- Carries the 400 W, 1.6 kg motor that turns a robot's base joint by belt. The base is closed, so the motor's heat must leave through its mounting.
- Datum: the joint's vertical axis, X forward. Two feet with level undersides have M5 threads at X ±35, Y ±49.
- The motor hangs below, its axis 54.2 mm behind the datum, and needs ±1.5 mm along X to tension the belt. It has a 50 mm pilot, 2.5 high, and four M4 screws from below on a 70 mm circle, at 45 degrees.
- The belt pulls its shaft forward with up to 300 N.
- Cables come down the axis out of a 45 mm hollow shaft. The plate must come off without unthreading them.
- It enters from below through a 144 mm round opening with an 80 mm wide tail back to X -100. On one side a tongue reaches in to 58.5 mm from the axis.
- 4,000 a year.

Heat and the threaded cables decide this plate. I cut it from 6 mm 5052 aluminium, which conducts heat nearly three times as well as steel. Six millimetres also gives the M4 motor screws a thread 1.5 diameters long, so no nuts are needed.

A throat 46 mm wide runs from the axis out through the front edge, and the plate slides off past the cables. Behind it lies the 50.3 mm hole for the motor's pilot, with 6 mm of metal left between the two.

Four slots, 5.5 mm wide with 3 mm of travel, sit under the feet's threads, so plate and motor move together to tension the belt. The plate is 114 mm wide, which clears the tongue by 1.5 mm, and its rear corners are cut in toward the tail of the opening. The outline is laser cut; the motor's holes are then drilled and tapped.

CAD program (FreeCAD, mm):

```python
"""Swivel motor plate."""

import math
import FreeCAD as App
import Part
from FreeCAD import Vector


def ring(pcd, count, start=0):
    return [(pcd / 2 * math.cos(a), pcd / 2 * math.sin(a)) for k in range(count) for a in [math.radians(start + 360 * k / count)]]


def grid(xs, ys):
    return [(x, y) for x in xs for y in ys]


def radius(teeth):
    return teeth * HTD_PITCH / math.tau - HTD_CORD


def centres(length, a, b):
    """The distance of two pulleys on a belt of that length."""
    free = length - (a + b) * HTD_PITCH / 2
    return (free + math.sqrt(free ** 2 - 8 * (radius(a) - radius(b)) ** 2)) / 4


MOTOR_400_PILOT, MOTOR_400_SCREWS = 50, ring(70, 4, 45)
HTD_PITCH, HTD_CORD = 5, 0.57
SWIVEL_MOTOR_PULLEY = 24  # teeth
SWIVEL_PULLEY = 36
SWIVEL_BELT = 260
SWIVEL_SPAN = centres(SWIVEL_BELT, SWIVEL_PULLEY, SWIVEL_MOTOR_PULLEY)
SWIVEL_BLOCK_SCREW, SWIVEL_BLOCK_TAPS = 5, grid((49,), (-35, 35))
SWIVEL_PLATE = 6
CLEAR = {3: 3.4, 4: 4.5, 5: 5.5}


def shifted(points, dx, dy=0):
    return [(x + dx, y + dy) for x, y in points]


# motor screws, threaded through: x, y, diameter
SWIVEL_PLATE_HOLES = [(x, y, 4) for x, y in shifted(MOTOR_400_SCREWS, -SWIVEL_SPAN)]


def band(circles):
    """The closed outline of tangents and arcs that runs anticlockwise round circles (x, y, radius)."""
    def point(circle, angle):
        x, y, r = circle
        return Vector(x + r * math.cos(angle), y + r * math.sin(angle), 0)

    following = circles[1:] + circles[:1]
    turns = []
    for (ax, ay, ra), (bx, by, rb) in zip(circles, following):
        turns.append(math.atan2(by - ay, bx - ax) - math.acos((ra - rb) / math.hypot(bx - ax, by - ay)))
    edges = []
    for a, b, turn, onward in zip(circles, following, turns, turns[1:] + turns[:1]):
        middle = turn + (onward - turn) % math.tau / 2
        end = point(b, turn)
        edges.append(Part.LineSegment(point(a, turn), end).toShape())
        edges.append(Part.Arc(end, point(b, middle), point(b, onward)).toShape())
    return Part.Wire(edges)


def motor_plate(outline, thickness, openings, slots, screw, holes, throat):
    """A plate whose slots along X let the motor tension its belt. Its throat is open, so that it comes off the harness."""
    up = Vector(0, 0, thickness)
    plate = Part.Face(band(outline)).extrude(up)
    tools = [Part.Face(band(throat)).extrude(up)]
    for x, d in openings:
        tools.append(Part.makeCylinder(d / 2, thickness, Vector(x, 0, 0)))
    r = CLEAR[screw] / 2
    for x, y in slots:
        tools.append(Part.Face(band([(x - 1.5, y, r), (x + 1.5, y, r)])).extrude(up))
    for x, y, d in holes:
        tools.append(Part.makeCylinder(d / 2, thickness, Vector(x, y, 0)))
    return plate.cut(tools)


def block_slots(taps):
    return [(y, way * x) for x, y in taps for way in (1, -1)]


holes = SWIVEL_PLATE_HOLES

outline = [(36, -49, 8), (36, 49, 8), (-36, 49, 8), (-80, 25, 6), (-80, -25, 6), (-36, -49, 8)]

result = motor_plate(outline, SWIVEL_PLATE, [(-SWIVEL_SPAN, MOTOR_400_PILOT + 0.3)], block_slots(SWIVEL_BLOCK_TAPS),
                     SWIVEL_BLOCK_SCREW, holes, [(0, 0, 23), (60, 0, 23)])
Part.show(result)
```
